This is the low centre piece of a folding cymbal stand. Datum: floor under the column axis, y to the rear. We need 10,000 a year, for indoor use.

1. Three braces, 3 mm thick and 15 mm wide, point to 90, 210 and 330 degrees. They turn on 5 mm rivets at radius 44, height 11.5, with their mid-planes 3.75 mm clockwise of the radial line. Each pulls up to 215 N outward and up at 47 degrees.
2. A column frame stands on top at height 20, on a foot 24 mm wide from y 2.5 to 30. Two M5 screws at (±6, 8.5) pull up to 1.6 kN each.
3. A 28 mm felt pad at y -12 takes 195 N from the pedal.
4. A 4 mm spring wire hooks outward at x ±16 to ±20, y -36, height 7, and pushes rearward with 140 N.
5. An M5 floor spur screws down at (-19.5, 9).
6. A 2 mm sole underneath must hang 1 mm clear of the floor.

Forks, lugs and threads face several ways, so one zinc die-casting, drilled, tapped and chromed, replaces a welded group.

The body is a drum of 27 mm radius, stretched rearward under the frame's foot. It fills the 17 mm between sole and frame and is hollow from below, with 3 mm walls. Draft runs both ways from height 11.5, the rivets' own level.

Each fork has two 3 mm ears with a 3.5 mm gap, which leaves a brace 0.25 mm a side. The rivet holes are 5.2 mm, so the braces turn freely.

A 3 mm top would give the M5 threads under four turns for 1.6 kN and the tightening force. Bosses under the two screws and the spur reach down to height 8 and give 12 mm of thread.

Two lugs, 5.3 mm thick, have 4.3 mm holes for the wire. They end at the parting level, which keeps them out of the upper die half.

The model, in CadQuery:

```python
"""Base."""

import math

import cadquery as cq

DRAFT = 1
WALL = 3
ROUND = 0.8
BASE_R, BASE_H, FORK_EAR, FORK_GAP = 27, 20, 3, 3.5
BOSS_Z = 8
SOLE_T = 2
SETTLE = 1
FOOT_W = 24
FOOT_SCREWS = [(-6, 8.5), (6, 8.5)]
POST_BACK = 30
SPUR_AT = (-19.5, 9)
LEGS = (90, 210, 330)
BRACE_R = 44
LEG_T = 4
BRACE_T = 3
RIVET_HOLE = 5.2
PLAY = 0.5
STAY_Z = 7
HOOK_Y, HOOK_X, HOOK_HOLE, LUG_X, LUG_END = -36, 20, 4.3, 14.7, 6
BASE_Z = SETTLE + SOLE_T
BRACE_Z = (BASE_Z + BASE_H) / 2
BRACE_SIDE = -(LEG_T + BRACE_T) / 2 - PLAY / 2


def drum(z):
    """The drum's outline at height z: a circle with a rounded block at the back."""
    r = 4
    side, back = FOOT_W / 2 + 1, POST_BACK + 2
    neck_y = math.sqrt((BASE_R + r) ** 2 - (side + r) ** 2)
    k = BASE_R / (BASE_R + r)
    x, y = k * (side + r), k * neck_y
    return (
        cq.Workplane("XY", origin=(0, 0, z))
        .moveTo(side, neck_y)
        .lineTo(side, back - r)
        .tangentArcPoint((side - r, back), relative=False)
        .lineTo(r - side, back)
        .tangentArcPoint((-side, back - r), relative=False)
        .lineTo(-side, neck_y)
        .tangentArcPoint((-x, y), relative=False)
        .tangentArcPoint((x, y), relative=False)
        .tangentArcPoint((side, neck_y), relative=False)
        .close()
    )


def base_casting():
    """A hollow drum with a fork for each brace and two lugs for the stabiliser's hooks; z = 0 is the floor."""
    height = BASE_H - BASE_Z
    fork = (
        cq.Workplane("XY", origin=(0, 0, BRACE_Z))
        .center(BASE_R - WALL - 1 + BRACE_R / 2, BRACE_SIDE)
        .rarray(1, FORK_GAP + FORK_EAR, 1, 2)
        .rect(BRACE_R, FORK_EAR)
        .extrude(height / 2, both=True, taper=DRAFT)
    )
    fork = fork.intersect(
        cq.Workplane("XZ", origin=(0, 0, BRACE_Z))
        .slot2D(2 * BRACE_R + height, height)
        .extrude(BASE_R, both=True)
    )

    base = drum(BRACE_Z).extrude(height / 2, both=True, taper=DRAFT)
    for leg in LEGS:
        base = base.union(fork.rotate((0, 0, 0), (0, 0, 1), leg))

    lug_l = BASE_R + 1
    lug = (
        cq.Workplane("XY", origin=((LUG_X + HOOK_X) / 2, HOOK_Y - LUG_END + lug_l / 2, BRACE_Z))
        .placeSketch(cq.Sketch().rect(HOOK_X - LUG_X, lug_l).vertices().fillet(2))
        .extrude(-height / 2, taper=DRAFT)
    )
    base = base.union(lug).union(lug.mirror("YZ"))

    base = base.cut(drum(BASE_Z).offset2D(-WALL).extrude(height - WALL, taper=1.5))
    base = base.union(
        cq.Workplane("XY", origin=(0, 0, BASE_H - WALL))
        .pushPoints([*FOOT_SCREWS, SPUR_AT])
        .circle(5)
        .extrude(BOSS_Z + WALL - BASE_H, taper=1.5)
    )
    return (
        base.faces("|Z")
        .filter(lambda f: abs(f.Center().z - (BASE_H - WALL)) < 0.1)
        .edges()
        .fillet(ROUND)
    )


base = base_casting().cut(
    cq.Workplane("XY")
    .pushPoints([*FOOT_SCREWS, SPUR_AT])
    .circle(2.5)
    .extrude(BASE_H + 1)
)
rivet = (
    cq.Workplane("XZ", origin=(0, 0, BRACE_Z))
    .center(BRACE_R, 0)
    .circle(RIVET_HOLE / 2)
    .extrude(12, both=True)
)
for leg in LEGS:
    base = base.cut(rivet.rotate((0, 0, 0), (0, 0, 1), leg))
base = base.cut(
    cq.Workplane("YZ")
    .center(HOOK_Y, STAY_Z)
    .circle(HOOK_HOLE / 2)
    .extrude(BASE_R, both=True)
)

result = base
```
